Fitters set a robot's turning axis to zero with a gauge key in a 12 mm notch at the top of its base. They need a lasting mark on the wall below that shows which notch it is and where its centre line runs.

- The wall is cast, painted yellow, nearly upright and flat here.
- Two M4 threads, 8 mm deep, lie on the notch's centre line, 40 mm apart. Their middle is 38 mm below the wall's top edge.
- The notch is 5 mm deep from that edge; keep clear of it.
- Flat wall to either side of the line: 25 mm.
- The mark must be readable without paint or print of its own, as oil and cleaning would wear it off.
- No load. 300 a year.

The mark is a hole, so it can't wear off: an upright slot 26 × 4 mm, through which the yellow wall shows against grey zinc. It lies on the line of the two screws, so their threads align it with the notch. The 4.5 mm holes let it shift only 0.25 mm to either side.

The plate is 2 mm DC01, laser-cut with all its openings in one pass, then tumbled and zinc-plated. At 54 × 34 mm it ends 11 mm below the wall's edge and so 6 below the notch's floor. The slot stops 3.5 mm short of the 7 mm screw heads, which therefore don't hide its ends. Corners are rounded to 3 mm for the hands that wipe it.

CAD program (build123d, mm):

```python
"""Zero plate. x points up the wall and z away from it; the origin is midway between the screws, on the wall's face, 38 mm below its top edge."""

import math
from collections import namedtuple
from build123d import *

X, Y, Z, ORIGIN = Vector(1, 0, 0), Vector(0, 1, 0), Vector(0, 0, 1), Vector(0, 0, 0)
CUT = Mode.SUBTRACT
PITCH = {3: 0.5, 4: 0.7, 5: 0.8, 6: 1, 8: 1.25, 10: 1.5, 12: 1.75, 16: 2, 18: 1, 20: 2.5, 13.16: 1.337, 15.2: 1.411, 16.66: 1.337}
TAP_DRILL = {3: 2.5, 4: 3.3, 5: 4.2, 6: 5, 8: 6.8, 10: 8.5, 12: 10.2, 16: 14, 18: 17, 20: 17.5, 13.16: 11.8, 15.2: 14, 16.66: 15.25}
CLEARANCE = {3: 3.4, 4: 4.5, 5: 5.5, 6: 6.6, 8: 9, 10: 11, 12: 13.5, 16: 17.5, 20: 22}  # ISO 273 medium
LEAD_IN = 1
STOCK = 4  # on the machined faces of castings


def spot(axis, h, u=0, v=0):
    """The point at h along X, Y or Z; u and v are its two other coordinates in their order."""
    return Vector(h, u, v) if axis.X else Vector(u, h, v) if axis.Y else Vector(u, v, h)


def across(axis, at=ORIGIN, x_dir=None):
    """The place at a point whose z is the axis."""
    return Plane(at, x_dir=x_dir or (Y if abs(axis.X) > 0.5 else X), z_dir=axis).location


def pair(at, along, apart):
    return [at + along * s * apart / 2 for s in (1, -1)]


def oblong(u0, u1, v0, v1, r=0):
    return [(u0, v0, r), (u1, v0, r), (u1, v1, r), (u0, v1, r)]


def centred(w, h, r=0, u=0, v=0):
    return oblong(u - w / 2, u + w / 2, v - h / 2, v + h / 2, r)


def outline(corners, place):
    """A face from corners (u, v) or (u, v, radius); place turns u and v into a point."""
    points, runs = [place(*c[:2]) for c in corners], []
    for k, (corner, p) in enumerate(zip(corners, points)):
        if len(corner) < 3 or not corner[2]:
            runs.append([p])
            continue
        back, on = (points[k - 1] - p).normalized(), (points[(k + 1) % len(points)] - p).normalized()
        half, r = math.acos(back.dot(on)) / 2, corner[2]
        runs.append([p + back * r / math.tan(half), p + (back + on).normalized() * (r / math.sin(half) - r), p + on * r / math.tan(half)])
    edges = []
    for run, following in zip(runs, runs[1:] + runs[:1]):
        if len(run) == 3:
            edges.append(Edge.make_three_point_arc(*run))
        if (following[0] - run[-1]).length > 1e-6:
            edges.append(Edge.make_line(run[-1], following[0]))
    return Face(Wire(edges))


def sketch(corners, axis, h):
    return outline(corners, lambda u, v: spot(axis, h, u, v))


Facing = namedtuple("Facing", "name axis at size inner high", defaults=(0, STOCK))  # size: a diameter, or corners round at
Seat = namedtuple("Seat", "name axis at d depth cored lead fit", defaults=(0, LEAD_IN, False))  # cored: the hole that is there before; fit: finished to H7
BackFace = namedtuple("BackFace", "name axis at size inner")  # the far side of a flange, from its rim in to a neck
Tapped = namedtuple("Tapped", "name axis points d depth through", defaults=(False,))
Reamed = namedtuple("Reamed", "name axis points d depth")


def drill_depth(cut):
    """How deep the tap drill goes under a thread."""
    return cut.through or cut.depth + 3 * PITCH[cut.d]


def cut_profile(cut):
    """Half the section of a round feature, from its mouth down."""
    if isinstance(cut, Facing):
        return oblong(0, cut.size / 2, 0, cut.high + 1)
    if isinstance(cut, BackFace):
        return oblong(cut.inner / 2, cut.size / 2 + 1, -2 * STOCK, 0)
    r = cut.d / 2
    if isinstance(cut, Seat):
        wall = [(r + cut.lead + 0.5, 0.5), (r, -cut.lead), (r, -cut.depth)] if cut.lead else [(r, 0.5), (r, -cut.depth)]
    elif isinstance(cut, Tapped) and drill_depth(cut) > cut.depth:
        core = TAP_DRILL[cut.d] / 2
        wall = [(r, 1), (r, -cut.depth), (core, -cut.depth), (core, -drill_depth(cut))]
    else:
        wall = [(r, 1), (r, -cut.depth)]
    drill_point = 0.3 * cut.d * (isinstance(cut, Reamed) and cut.d > 25)  # those of small drills are left out
    return [(0, wall[0][1]), *wall, (0, wall[-1][1] - drill_point)]


def machine(cuts):
    """Takes the machined features out of the part that is being built."""
    tools = []
    for cut in cuts:
        if isinstance(cut, Facing) and isinstance(cut.size, list):
            extrude(outline(cut.size, lambda u, v: cut.at + spot(cut.axis, 0, u, v)), amount=cut.high + 1, dir=cut.axis, mode=CUT)
        else:
            tool = Solid.revolve(outline(cut_profile(cut), lambda r, h: Vector(r, 0, h)), 360, Axis.Z)
            tools += [across(cut.axis, p) * tool for p in getattr(cut, "points", None) or [cut.at]]
    if tools:
        add(tools, mode=CUT)


Blank = namedtuple("Blank", "corners thickness holes windows", defaults=((), ()))  # corners or a diameter; holes: (x, y, d)


def holes_at(points, d):
    return [(*tuple(p)[:2], d) for p in points]


ZERO_BLANK = Blank(centred(54, 34, 3), 2, holes_at(pair(ORIGIN, X, 40), CLEARANCE[4]), [centred(26, 4, 1.5)])
blank = ZERO_BLANK
cuts = ()

with BuildPart() as part:
    with BuildSketch():
        if isinstance(blank.corners, list):
            add(sketch(blank.corners, Z, 0))
        else:
            Circle(blank.corners / 2)
        for x, y, d in blank.holes:
            with Locations((x, y)):
                Circle(d / 2, mode=CUT)
        for window in blank.windows:
            add(sketch(window, Z, 0), mode=CUT)
    extrude(amount=blank.thickness)
    machine(cuts)

result = part.part
```
